This part holds a stepper motor of about 2.3 kg beside the bearing housing of a small CNC rotary axis, and lets it slide to tension a toothed belt. Taking the spindle's axis as datum, the plate lies on the housing's rear face, 96 mm wide there, with four M6 tapped holes 37 mm to either side and 30 mm above and below; the motor's axis is 131 mm to one side and must move 5 mm each way, its body is 86 mm square, its pilot is 73 mm across and its M6 tapped holes lie on a 69.6 mm square. A 58 mm lock nut turns on the spindle, from 1 mm inside the housing's face to 13 mm behind it, a 99 mm pulley turns 14 mm behind the housing's face, and the belt pulls 283 N at 24 mm behind it, among chips and coolant mist; 800 are needed a year.

Motor and housing both bear on the same face, so a flat plate is enough. I laser-cut it from 8 mm 6061-T6, then mill the screw slots and countersink the holes.

The belt's pull acts 20 mm from the plate's middle and bends it with 283 × 20 = 5.7 N m. Beside the pilot opening only 20.7 mm of width is left. Even without help from the motor's flange, the stress there is about 26 MPa.

The pilot opening is a slot 73.3 mm wide, which guides the motor straight as it slides. Four slots 6.6 mm wide take its screws, and all five allow 10 mm of travel. The plate ends at 179 mm, level with the motor slid fully out.

A 60 mm hole clears the lock nut. The housing screws lie under the pulley's rim, where the gap is 6 mm. A normal M6 head would fill it, so these four holes are countersunk.

CAD program (CadQuery, mm):

```python
"""Motor plate. The origin lies on the spindle's axis, in the face toward the pulley; housing and motor bear on the face at z = 8."""

import cadquery as cq

HOUSING_W = 96
CORNER_R = 10
NUT_D = 58
CENTRES = 131.12
MOTOR_HOLES = 69.6
PILOT_D = 73
PLATE_T, PLATE_H, PLATE_END, PLATE_CLIP = 8, 94, 179, 10
PLATE_OUTLINE = [(PLATE_END, -PLATE_H / 2, CORNER_R), (PLATE_END, PLATE_H / 2, CORNER_R), (-HOUSING_W / 2, PLATE_H / 2, CORNER_R),
                 (-HOUSING_W / 2, PLATE_CLIP - PLATE_H / 2, 4), (3 * PLATE_CLIP - HOUSING_W / 2, -PLATE_H / 2, CORNER_R)]
PLATE_BORE, PILOT_SLOT, TAKE_UP = NUT_D + 2, PILOT_D + 0.3, 10
PLATE_SCREWS = [(y, z) for y in (-37, 37) for z in (-30, 30)]
MOTOR_SCREWS = [(CENTRES + i * MOTOR_HOLES / 2, j * MOTOR_HOLES / 2) for i in (-1, 1) for j in (-1, 1)]

plate = cq.Workplane("XY").polyline([corner[:2] for corner in PLATE_OUTLINE]).close().extrude(PLATE_T)
for x, y, radius in PLATE_OUTLINE:
    plate = plate.edges(cq.selectors.NearestToPointSelector((x, y, PLATE_T / 2))).fillet(radius)

plate = (
    plate.faces(">Z").workplane(origin=(0, 0, 0))
    .circle(PLATE_BORE / 2).cutThruAll()
    .pushPoints([(CENTRES, 0)]).slot2D(TAKE_UP + PILOT_SLOT, PILOT_SLOT).cutThruAll()
    .pushPoints(MOTOR_SCREWS).slot2D(TAKE_UP + 6.6, 6.6).cutThruAll()
    .faces("<Z").workplane(origin=(0, 0, 0))
    .pushPoints(PLATE_SCREWS).cskHole(2 * 3.3, 2 * 6.72, 90)
)

result = plate
```
